Inside a walking site robot, this part carries the computer, the controller and the inertial sensor, and holds two upright side sheets apart. Datum: centre of the body, x across, y along.
- Side sheets: 211 mm apart, each with two 3.4 mm holes at y ±70, on one level.
- Computer: 120 × 100, 0.75 kg, M4 screws at (−81, −70) and (51, −70).
- Controller: 110 × 76, 0.26 kg, M4 at (−91, 82) and (31, 82).
- Inertial sensor: 36 × 36, 0.04 kg, M4 at (±24, 12). It must not shift against the body.
- Leads rise from below at x 78, y −4 to 8, at x −80 to −60, y −8 to 26, and at (70, −40) and (54, 60).
- Room along y: 300 mm.
- The robot's weight matters. Ten are needed a year.

Only 1.05 kg rests on this part, so strength decides little; the fixings do. I cut it from 6 mm 6061 plate, 211 × 280. At 6 mm an M3 thread fits into the edge with 1.5 mm of metal on either side. The side sheets are screwed straight to the edges, and no flanges or angles are needed. The same thickness gives the units' M4 screws a full thread without nuts, which nobody could hold from below once the body is closed.

A solid plate would weigh 0.96 kg. Six windows take out almost half of it. Two lie under the computer and the controller, between their screws; the other four are where the leads come up. The inertial sensor keeps solid plate under both its screws.

The laser cuts outline and windows. The threaded holes, in the face and in the edges, are then drilled and tapped. It stays bare, as it lies inside the body.

CAD program (build123d, mm):

```python
"""Control shelf."""

from build123d import *

PITCH = {3: 0.5, 4: 0.7, 5: 0.8, 6: 1}
BEAM_IN = 108
PLATE_T = 2.5
PLATE_IN = BEAM_IN - PLATE_T
SHELF_T = 6
CONTROL_SHELF_Y = 140
SHELF_SCREW_Y = 70
COMPUTER = (120, 100, 55, (-15, -70))
CONTROLLER = (110, 76, 30, (-30, 82))
INERTIAL = (36, 36, 20, (0, 12))
EAR = 6
X = Vector(1, 0, 0)
Z = Vector(0, 0, 1)
CUT = Mode.SUBTRACT
UP = (Align.CENTER, Align.CENTER, Align.MIN)


def rounds(points, way, d, length, mode=Mode.ADD):
    with Locations(*[Plane(Vector(p), z_dir=way).location for p in points]):
        Cylinder(d / 2, length, align=UP, mode=mode)


def drill(points, way, d, depth):
    rounds(points, way, d, depth, CUT)


def tap(points, way, m, depth):
    """Blind tapped holes: the thread at its major diameter, and the core hole two pitches deeper."""
    drill(points, way, m, depth)
    drill(points, way, m - PITCH[m], depth + 2 * PITCH[m])


def outline(plane, points):
    """A face on the plane; a point's third number rounds that corner."""
    with BuildSketch() as sketch:
        Polygon(*[p[:2] for p in points], align=None)
        for p in points:
            if len(p) > 2:
                fillet(sketch.vertices().sort_by_distance((p[0], p[1], 0))[0], p[2])
    face = sketch.face()
    return plane * (face if face.normal_at().Z > 0 else -face)


def window(plane, a, b, radius):
    return outline(plane, [(a[0], b[0], radius), (a[1], b[0], radius), (a[1], b[1], radius), (a[0], b[1], radius)])


def level(z):
    return Plane.XY.offset(z)


def ears(unit):
    length, _, _, (x, y) = unit
    return [(x + s * (length / 2 + EAR), y) for s in (-1, 1)]


def shelf(half, windows, units):
    extrude(window(level(0), (-PLATE_IN, PLATE_IN), (-half, half), 2), SHELF_T)
    for xs, ys in windows:
        extrude(window(level(0), xs, ys, 6), SHELF_T, mode=CUT)
    drill([(*p, 0) for unit in units for p in ears(unit)], Z, 4, SHELF_T)
    for s in (-1, 1):
        tap([(s * PLATE_IN, k * SHELF_SCREW_Y, SHELF_T / 2) for k in (-1, 1)], -s * X, 3, 8.5)


with BuildPart() as plate:
    shelf(CONTROL_SHELF_Y, [((-66, 36), (-126, -30)), ((-76, 16), (52, 126)), ((42, 88), (34, 126)), ((60, 88), (-126, -20)), ((-92, -36), (-12, 36)), ((36, 92), (-10, 24))], (COMPUTER, CONTROLLER, INERTIAL))

result = plate.part
```
